- Purpose: joins the feet of the two rails of a stacker's moving mast, which rises 1,456 mm.
- Datum: centreline (x), the rails' front edges (y, rearward), the rails' lower ends (z).
- Rails: channels 110 mm deep, backs at x = ±318, open sides at ±278. They stand on this part.
- A 12 mm cross tie also stands on it between the rails, from y = 98 to 110.
- Fixed things that it passes on the way up: two Ø45 cylinders at x = ±222, y = 49, and a sensor box reaching back to y = 77.
- Also two M12 proximity switches at x = ±302, with their faces at y = −2. They sense the front edges of the rails and of this part until it has risen past them.
- Behind: the fork carriage's plate, at y = 122.
- Below: a fixed foot plate at z = −19.
- Load: 3.6 kN sideways at one rail's middle depth, when a pallet sits off centre.
- 300 a year, indoors.

A plain plate across both rails would hit the cylinders and the sensor box on the first lift. The tie is therefore a flat U: a pad 48 mm wide under each rail for its whole depth, and a strap between them only at the rear, from y = 82 to 110. The strap passes the sensor box with 5 mm and the cylinders with 10.5 mm, and stays 12 mm ahead of the carriage. The pads end flush with the rails' front edges and pass the proximity switches with only 2 mm, so any weld on those edges must be ground flush.

The strap lies 41 mm behind the rail's middle, so the side load bends it as well as pulling it. With 15 mm thickness: 3.6 kN × 41 mm / 1,960 mm³ = 75 MPa, plus 9 MPa of pull. That is 84 MPa even without help from the cross tie, which is easy for S355. At 15 mm it also keeps 4 mm over the foot plate.

It is one laser-cut outline with 12 mm radii in the inner corners, welded to the rails and then powder coated.

The model, in FreeCAD:

```python
"""Lower tie.

Here the rails' front edges lie at y = 316, and z = 0 is the tie's underside; the rails stand on z = 15.
"""

import FreeCAD as App
import Part
from FreeCAD import Vector

BULKHEAD_Y = 311
MAST_X = 362
OUTER, INNER = (120, 40, 12), (110, 40, 12)  # channels: depth, flange, wall
MAST_Y = BULKHEAD_Y + OUTER[0] / 2
RAIL_X = MAST_X - OUTER[1] - 4
TIE_T = 15
TIE_FRONT = 398

rear, front, arm = MAST_Y + INNER[0] / 2, MAST_Y - INNER[0] / 2, RAIL_X - INNER[1] - 8
tie = Part.makeBox(2 * RAIL_X, rear - front, TIE_T, Vector(-RAIL_X, front, 0))

# the gap between the arms, with its two rear corners rounded
gap = Part.makeBox(2 * arm, TIE_FRONT - front, TIE_T, Vector(-arm, front, 0))
corners = [
    e for e in gap.Edges
    if abs(e.CenterOfMass.y - TIE_FRONT) < 0.001 and abs(e.CenterOfMass.z - TIE_T / 2) < 0.001
]
gap = gap.makeFillet(12, corners)

result = tie.cut(gap)
Part.show(result)
```
